- Job: the sliding lower section of a wearable seat's leg, with five lengths at 35 mm steps.
- Datum: its lower end, with heights upward.
- Guides: a bush whose bore widens from 30.3 mm at its upper edge to 30.8 mm at its lower edge. At full length it covers 138 to 160 mm. Above it, three ribs in the outer tube leave a circle of 30.3 mm at the shortest setting and 30.8 mm at the longest. The front rib widens from 1.6 to about 3.6 mm. Between the ribs the outer tube's bore narrows from 36.8 mm at its mouth to 34.8 mm at this part's head at the shortest setting.
- Latch: a sprung button faces rearward at 215 mm. Its body is 18.6 mm high and 12.6 wide, it moves 13 mm, and its spring is 6.6 mm across.
- Foot: a plug enters the lower end by 30 mm, with a 3.5 mm countersunk screw from the front at 11 mm. The sole is 46 mm below the datum.
- Load at the sole on the longest leg: 700 N along the tube and 240 N rearward; double in a drop.
- It mustn't pull out or turn.
- Wet, muddy use; 40,000 a year.

The worst section is at the bush's lower edge at full length: 240 N × 0.184 m = 44 N m. I mould the tube in PA6-GF30, 30 mm outside. Its bore is 25.8 mm at the lower end and narrows upward with 0.25° of draft, so the wall has grown from 2.1 to 2.7 mm where the bending peaks. The stress there is 30 MPa, plus 3 MPa along the axis.

The tube is 231 mm long, which keeps 91 mm inside the outer tube at full length. A closed barrel crosses its head and holds the button and its spring. The spring's seat grips the end coil.

Two fins at the front straddle the outer tube's rib and stop rotation. Their lower ends meet the bush 1 mm past the last setting, so the tube can't pull out.

A core that long bends under pressure. Its tip is therefore held in the core of the button's pocket, which leaves a 6 mm hole.

CAD program (CadQuery, mm):

```python
"""Inner tube, on its own axis: z is up, y rearward. Its lower end, from which the brief measures heights, lies at z = -348."""

from math import radians, tan
import cadquery as cq

HEIGHT_STEPS, HEIGHT_PITCH = 5, 35
DRAFT = 0.5
RIB_DRAFT = 1
CORE_DRAFT = 0.25  # long polished cores
PLAY = 0.3  # on the diameter of running fits
LEAD_IN = 0.5
SUNK_SCREW, SUNK_HEAD = (3.5, 8), 6.6  # blunt countersunk screw for plastics, which holds the foot plug
TUBE_END = -350
GUIDE_RIB = 1.6
INNER_D, INNER_TOP, INNER_END, INNER_WALL = 30, -117, -348, 2.1
CORE_PILOT_D = 6  # the long core's tip is held in the core of the button's pocket, and leaves this hole
FIN_T, FIN_REACH, FIN_FLARE = 2.6, 16.5, (1.6, 6)
BUTTON_Z = -133
BUTTON_D = 16
BUTTON_W, BUTTON_STEP = 10, 1.3  # oblong, so that its holes take little out of the tube
BUTTON_BACK = 4
BUTTON_TRAVEL = 13
BUTTON_WALL = 2.6
HEIGHT_SPRING, HEIGHT_SPRING_SEAT = dict(wire=0.7, outer=6.6, active_coils=13, free_length=32, fitted_length=27.5), -11.5
SPRING_GRIP = (0.08, 1.6)  # each end coil is pushed into a seat so much tighter and so deep, which keeps the button on the tube
GUIDE_L = 22
OVERRUN = 1  # past the first and the last hole, so that the button finds them
PLUG_SCREW_Z = -337


def slope(angle):
    return tan(radians(angle))


SIDES = (-1, 1)
TRAVEL = (HEIGHT_STEPS - 1) * HEIGHT_PITCH
GUIDE_TOP = TUBE_END + GUIDE_L
BUTTON_FLOOR = BUTTON_BACK - BUTTON_TRAVEL - PLAY / 2


def taper_pin(d, length, origin, draft=DRAFT, direction=(0, 0, 1)):
    """A boss or cored hole along z, d across at its origin, that narrows by its draft."""
    return cq.Workplane(
        obj=cq.Solid.makeCone(d / 2, d / 2 - length * slope(draft), length, cq.Vector(*origin), cq.Vector(*direction))
    )


def guide_rib_w(z):
    return GUIDE_RIB + 2 * (z - TUBE_END) * slope(CORE_DRAFT)


def countersink(pilot, depth, origin):
    """For a sunk screw from the front, whose head lies flush with the origin."""
    return (
        cq.Workplane("XY", origin=origin)
        .polyline([
            (0, -1),
            (SUNK_HEAD / 2, -1),
            (SUNK_HEAD / 2, 0),
            (pilot / 2, (SUNK_HEAD - pilot) / 2),
            (pilot / 2, depth),
            (0, depth),
        ])
        .close()
        .revolve(360, (0, 0, 0), (0, 1, 0))
    )


def button_section(y, more):
    """The button's nose, and so much more all round, on the plane at y that looks rearward."""
    return cq.Workplane("ZX", origin=(0, y, BUTTON_Z)).slot2D(BUTTON_D + 2 * more, BUTTON_W + 2 * more)


def button_pocket():
    return button_section(BUTTON_FLOOR, BUTTON_STEP + PLAY / 2).extrude(INNER_D, taper=-DRAFT)


def button_barrel():
    return button_section(0, BUTTON_STEP + PLAY / 2 + BUTTON_WALL).extrude(INNER_D / 2, both=True)


def inner_bore():
    """From the lower end up to the barrel of the button, with the pilot that steadies its core."""
    bore = INNER_D / 2 - INNER_WALL
    end = (0, 0, INNER_END)
    return (
        taper_pin(2 * bore, BUTTON_Z - BUTTON_WALL / 2 - INNER_END, end, CORE_DRAFT)
        .union(cq.Workplane(obj=cq.Solid.makeCone(bore + PLAY, bore - PLAY, 2 * PLAY, cq.Vector(*end))))
        .cut(button_barrel())
        .union(taper_pin(CORE_PILOT_D, BUTTON_D, (0, -CORE_PILOT_D / 4, BUTTON_Z - BUTTON_D), RIB_DRAFT))
        .cut(button_pocket())
    )


def spring_seat(depth):
    """A hole in the pocket's floor for the height spring, whose own floor grips the end coil."""
    r, (tight, long) = HEIGHT_SPRING["outer"] / 2, SPRING_GRIP
    side = [(r + 2 * PLAY, 0), (r + LEAD_IN, depth - long - LEAD_IN), (r - tight / 2, depth - long), (r - tight / 2, depth)]
    return (
        cq.Workplane("XY", origin=(0, BUTTON_FLOOR, BUTTON_Z))
        .polyline([(x, -d) for x, d in [(0, 0), *side, (0, depth)]])
        .close()
        .revolve(360, (0, 0, 0), (0, 1, 0))
    )


r, (flare, long) = INNER_D / 2, FIN_FLARE
fin_end, fin_top = GUIDE_TOP + TRAVEL + OVERRUN, INNER_TOP - 2 * LEAD_IN
gap = (guide_rib_w(fin_top + OVERRUN) + PLAY) / 2

tube = (
    cq.Workplane("XY", origin=(0, 0, INNER_END))
    .circle(r)
    .extrude(INNER_TOP - INNER_END)
    .faces(">Z")
    .edges()
    .chamfer(LEAD_IN)
)
for side in SIDES:  # two fins with flared tops straddle the front rib, and stop on the guide bush
    fin = [(gap, fin_end), (gap + FIN_T, fin_end), (gap + FIN_T, fin_top), (gap + flare, fin_top), (gap, fin_top - long)]
    tube = tube.union(
        cq.Workplane("XZ", origin=(0, -FIN_REACH, 0))
        .polyline([(side * x, z) for x, z in fin])
        .close()
        .extrude(-(FIN_REACH - r + INNER_WALL))
    )
tube = tube.cut(inner_bore())

# cored from the top as well
top_core = taper_pin(
    INNER_D - 2 * BUTTON_WALL, INNER_TOP - BUTTON_Z - BUTTON_WALL / 2, (0, 0, INNER_TOP), RIB_DRAFT, (0, 0, -1)
).cut(button_barrel())
tube = tube.cut(top_core).cut(button_pocket()).cut(spring_seat(BUTTON_FLOOR - HEIGHT_SPRING_SEAT))

# the head of the foot plug's screw lies just under the inner tube's front
tube = tube.cut(countersink(SUNK_SCREW[0] + 0.1, 2 * INNER_WALL, (0, PLAY + 0.1 - INNER_D / 2, PLUG_SCREW_Z)))

result = tube
```
